Your part couples a bending drive to the fork it pushes against, in a robot's trunk. All the joint's torque goes through it: 232 N m at peak, in both directions.

Distances are along the bending axis from the fork's middle. The drive's output face is at 78 mm. It has a 34 mm centring bore 2.5 mm deep and six M6 threads on a 68 mm circle, through a 10 mm flange with a bearing right behind it. The stationary housing round it ends at 77 mm. The fork's cheek is cast aluminium, from 79 to 87 mm, with a 100 mm bore and six M5 threads on a 111 mm circle in its outer face. A cover leaves room out to 120 mm.

The part goes in from outside, after the drive is in place. Assume grade 12.9 screws and a friction of 0.15. One is needed a year.

The inner screws decide the material. At 34 mm radius the torque is 6.8 kN, so friction alone asks 6.8 / (0.15 × 6) = 7.6 kN of each M6. With a factor of two that is 15 kN on a head's 44 mm², or about 340 MPa. That would crush 6061 aluminium, which yields at 275, so the plug is C45 steel, turned and blackened.

It is a stepped disc. A 2 mm nose centres in the drive, a 99.9 mm body fills the cheek's bore, and a 122 mm flange, 6 mm thick, lands on the cheek. Both bolt circles are drilled on the mill.

An 84 mm recess from outside leaves 10.5 mm under the M6 heads and saves weight. Screws 20 mm long then reach 9.5 mm into the drive; longer ones would strike its bearing. A 12.5 mm hole goes through the middle.

The model, in FreeCAD:

```python
"""Lower drive plug."""

import math
import FreeCAD as App
import Part
from FreeCAD import Vector

PILOT_PLAY = 0.04
LEAD_IN = 0.5
METRIC = {5: dict(clear=5.5), 6: dict(clear=6.6)}
LARGE = dict(play=0.1, flange=80, out_circle=68, out_m=6, pilot=34, liner=(11.7, 12.5))
PILOT_T = 2
LOWER_FORK = dict(drive=LARGE, cheek=(79, 87), bore=100, flange=122, flange_t=6, circle=111, screw=(5, 12), plug_screw=(6, 20, 10.5))
LOWER_BARREL = dict(fork=LOWER_FORK, output=78)


def polar(radius, angle):
    return radius * math.cos(math.radians(angle)), radius * math.sin(math.radians(angle))


def turned(start, outside, inside, lead=LEAD_IN):
    """A stepped round body. Steps are (diameter, level where it ends); each outer corner gets a lead-in."""
    def stairs(steps):
        points, begin = [], start
        for d, end in steps:
            points += [Vector(begin, d / 2, 0), Vector(end, d / 2, 0)]
            begin = end
        return points

    corners = stairs(outside) + stairs(inside)[::-1]
    section = []
    for before, here, after in zip(corners[-1:] + corners, corners, corners[1:] + corners[:1]):
        a = (here - before).normalize()
        b = (after - here).normalize()
        section += [here - a * lead, here + b * lead] if a.cross(b).z < 0 else [here]
    face = Part.Face(Part.makePolygon(section + section[:1]))
    return face.revolve(Vector(0, 0, 0), Vector(1, 0, 0), 360)


def drilled(d, depth, level, diameter, count, start):
    """A circle of holes along x, from this level up."""
    places = [polar(diameter / 2, start + 360 * k / count) for k in range(count)]
    return [Part.makeCylinder(d / 2, depth, Vector(level, y, z), Vector(1, 0, 0)) for z, y in places]


b = LOWER_BARREL

f = b["fork"]
s = f["drive"]
cheek = f["cheek"][1]
end = cheek + f["flange_t"]
grip = f["plug_screw"][2]

plug = turned(b["output"] - PILOT_T,
              [(s["pilot"] - PILOT_PLAY, b["output"]), (f["bore"] - s["play"], cheek), (f["flange"], end)],
              [(s["liner"][1], b["output"] + grip), (s["flange"] + 4, end)])
output_holes = drilled(METRIC[s["out_m"]]["clear"], grip, b["output"], s["out_circle"], 6, 30)
cheek_holes = drilled(METRIC[f["screw"][0]]["clear"], f["flange_t"], cheek, f["circle"], 6, 30)
plug = plug.cut(output_holes + cheek_holes)

result = plug
Part.show(result)
```
